A small servo needs a closed base that also backs up the parts pressed in from below. Heights are from the base; x runs from the body's centre toward the lead.
- Meet a 21.5 × 11.8 mm case at z 6.7, with its 0.5 mm lip set in 0.65 mm.
- Back a potentiometer, 8.5 mm across at x 4.85, rear face at z 9.8, against a 10 N push.
- Back a 7 mm motor at x −5.9 on its rim, rear face at z 3.4.
- Keep a board up: underside z 2.5, from x −7.7, 8.8 mm wide, 5.8 mm beyond x 3.6.
- Pass two 1 × 17 mm screws at (9.35, −4.5) and (−9.35, 4.5), heads 1.9 mm across and 0.83 mm high, not proud of the base. Their pilots span z 15 to 18.7.
- Grip a ribbon, 3 × 1 mm, leaving at the rim on the lead end.
- See-through, to match the case; −10 to 50 °C; 200,000 a year.

A deep tray in transparent PC matches the case, and injection moulding forms its supports in the same shot. Walls and floor are 1.2 mm, with 0.6° of draft.

Two posts rise to z 9.75, 0.05 mm short of the potentiometer. They stand 3.65 mm either side of its axis, outside the board's narrow end. At their tips, about 1.22 × 1.12 mm, a 10 N push makes 5 / 1.37 = 3.7 MPa. A web ties each post to its side wall.

Four ledges stop 0.1 mm below the board's long edges. A rib at the end wall stops 0.1 mm below the motor's rim.

The screw heads sit 0.95 mm deep in open corners, each under a 0.95 mm pad, so they stay inside the base and the tips reach z 17.95. The lead's notch is 0.8 mm high and squeezes the ribbon by 0.2 mm. The gate is in the middle of the floor, inside a shallow ring.

The part in FreeCAD (millimetres):

```python
"""Bottom cover."""

import math

import FreeCAD as App
import Part
from FreeCAD import Vector

LENGTH = 21.5
WIDTH = 11.8
WALL = 1.2
DRAFT = 0.6
CORNER_R, EDGE_R = 0.9, 0.4
INSIDE_R = 0.3
LOW_SEAM = 6.7
LIP_H = 0.5
LIP_RELIEF = 0.1
GATE_MARK_D, GATE_PIP_D, GATE_MARK_DEPTH = 2.0, 1.3, 0.15
SCREW_INSET = 1.4
SCREW_X, SCREW_Y = LENGTH / 2 - SCREW_INSET, WIDTH / 2 - SCREW_INSET
SCREW_PLACES = [(SCREW_X, -SCREW_Y), (-SCREW_X, SCREW_Y)]
HEAD_SEAT, HEAD_ROOM_R = 0.95, 1.05
HEAD_PAD = 0.95
SCREW_BOSS_R = 1.5
SCREW_CLEAR_D = 1.15
OUTPUT_X = (LENGTH - WIDTH) / 2
END_PLAY = 0.05
MOTOR_L = 10.0
POT_H = 3.6
SEAT = 13.4
BACKSTOP_W, BACKSTOP_X, BACKING_PLAY = 1.0, -8.3, 0.1
POT_POST_W, POT_POST_T, POT_POST_Y = 1.4, 1.3, 3.65
BOARD_Z = 2.5
LEDGE_XS, LEDGE_Y, LEDGE_W, LEDGE_L = (-4.5, 0.9), 4.5, 1.0, 1.3
NOTCH_W = 3.2
NOTCH_H = 0.8


def rectangle(x, y, z, length, width, r=0.0):
    """A level rectangle about (x, y), its corners rounded if r is given."""
    a, b = length / 2 - r, width / 2 - r
    if r == 0:
        corners = [(x + a, y + b), (x - a, y + b), (x - a, y - b), (x + a, y - b), (x + a, y + b)]
        return Part.makePolygon([Vector(px, py, z) for px, py in corners])
    up = Vector(0, 0, 1)
    return Part.Wire([
        Part.makeCircle(r, Vector(x + a, y + b, z), up, 0, 90),
        Part.makeLine(Vector(x + a, y + b + r, z), Vector(x - a, y + b + r, z)),
        Part.makeCircle(r, Vector(x - a, y + b, z), up, 90, 180),
        Part.makeLine(Vector(x - a - r, y + b, z), Vector(x - a - r, y - b, z)),
        Part.makeCircle(r, Vector(x - a, y - b, z), up, 180, 270),
        Part.makeLine(Vector(x - a, y - b - r, z), Vector(x + a, y - b - r, z)),
        Part.makeCircle(r, Vector(x + a, y - b, z), up, 270, 360),
        Part.makeLine(Vector(x + a + r, y - b, z), Vector(x + a + r, y + b, z)),
    ])


def block(x, y, z, length, width, height, r=0.0, draft=DRAFT):
    """A block standing on z, or hanging from it if height is negative, drafted toward its far end."""
    d = abs(height) * math.tan(math.radians(draft))
    near = rectangle(x, y, z, length, width, r)
    far = rectangle(x, y, z + height, length - 2 * d, width - 2 * d, r - d if r else 0.0)
    return Part.makeLoft([near, far], True, True)


def outline(z, height, inset=0.0, draft=0.0):
    """The case's plan, set in on all sides."""
    r = max(CORNER_R - inset, EDGE_R)
    return block(0, 0, z, LENGTH - 2 * inset, WIDTH - 2 * inset, height, r, draft)


def screw_corners(z, height, r, draft=0.0):
    """The two screw corners: round about the screw, square toward the outside."""
    return Part.makeCompound([
        block(x + 2 * x / abs(x), y + 2 * y / abs(y), z, 2 * (r + 2), 2 * (r + 2), height, r, draft)
        for x, y in SCREW_PLACES
    ])


def room(z, depth):
    """The drafted hollow inside the walls and the two screw bosses, rounded at its far end."""
    hollow = outline(z, depth, WALL, DRAFT)
    end = [e for e in hollow.Edges if abs(e.CenterOfMass.z - (z + depth)) < 0.01]
    hollow = hollow.makeFillet(INSIDE_R, end)
    return hollow.cut(screw_corners(z, depth, SCREW_BOSS_R, -DRAFT))


def lip(z, height, inset, relief):
    """The inner half of the wall, ending short of the screw bosses; with relief, the rebate that takes it."""
    ring = outline(z, height, inset).cut(outline(z, height, WALL + relief))
    return ring.cut(screw_corners(z, height, SCREW_BOSS_R + 2 * LIP_RELIEF - relief))


cover = outline(LOW_SEAM, -LOW_SEAM, draft=DRAFT)
cover = cover.makeFillet(EDGE_R, [e for e in cover.Edges if abs(e.CenterOfMass.z) < 0.01])
cover = cover.cut(room(LOW_SEAM, WALL - LOW_SEAM))
cover = cover.cut(lip(LOW_SEAM, -LIP_H - LIP_RELIEF, WALL / 2, LIP_RELIEF))

inside = []
# Two posts behind the potentiometer take the push on it; a web ties each to its wall
for side in (1, -1):
    inside.append(block(OUTPUT_X, side * POT_POST_Y, WALL, POT_POST_W, POT_POST_T,
                        SEAT - POT_H - END_PLAY - WALL))
    inside.append(block(OUTPUT_X, side * LEDGE_Y, WALL, LEDGE_W, LEDGE_L,
                        LOW_SEAM - LIP_H - 2 * LIP_RELIEF - WALL))
# Ledges under the board's long edges keep it up
for x in LEDGE_XS:
    for side in (1, -1):
        inside.append(block(x, side * LEDGE_Y, WALL, LEDGE_W, LEDGE_L, BOARD_Z - BACKING_PLAY - WALL))
# A rib behind the motor's rim keeps it in its socket and off the board
rib_l = LENGTH / 2 - WALL / 2 + BACKSTOP_X
inside.append(block(BACKSTOP_X - rib_l / 2, 0, WALL, rib_l, BACKSTOP_W,
                    SEAT - MOTOR_L - BACKING_PLAY - WALL))
# Open corners for the screw heads, each roofed by a pad inside
pads = screw_corners(HEAD_SEAT, HEAD_PAD, HEAD_ROOM_R + HEAD_PAD)
inside.extend(pads.common(outline(HEAD_SEAT, HEAD_PAD, WALL / 2)).Solids)
cover = cover.multiFuse(inside).removeSplitter()
cover = cover.cut(screw_corners(0, HEAD_SEAT, HEAD_ROOM_R))
for x, y in SCREW_PLACES:
    cover = cover.cut(Part.makeCylinder(SCREW_CLEAR_D / 2, LOW_SEAM, Vector(x, y, 0)))
# The notch that pinches the ribbon
cover = cover.cut(Part.makeBox(3 * WALL, NOTCH_W, NOTCH_H,
                               Vector(LENGTH / 2 - 1.5 * WALL, -NOTCH_W / 2, LOW_SEAM - NOTCH_H)))
# Ring round the gate
gate_ring = Part.makeCylinder(GATE_MARK_D / 2, GATE_MARK_DEPTH).cut(
    Part.makeCylinder(GATE_PIP_D / 2, GATE_MARK_DEPTH))
cover = cover.cut(gate_ring)

result = cover.removeSplitter()
Part.show(result)
```
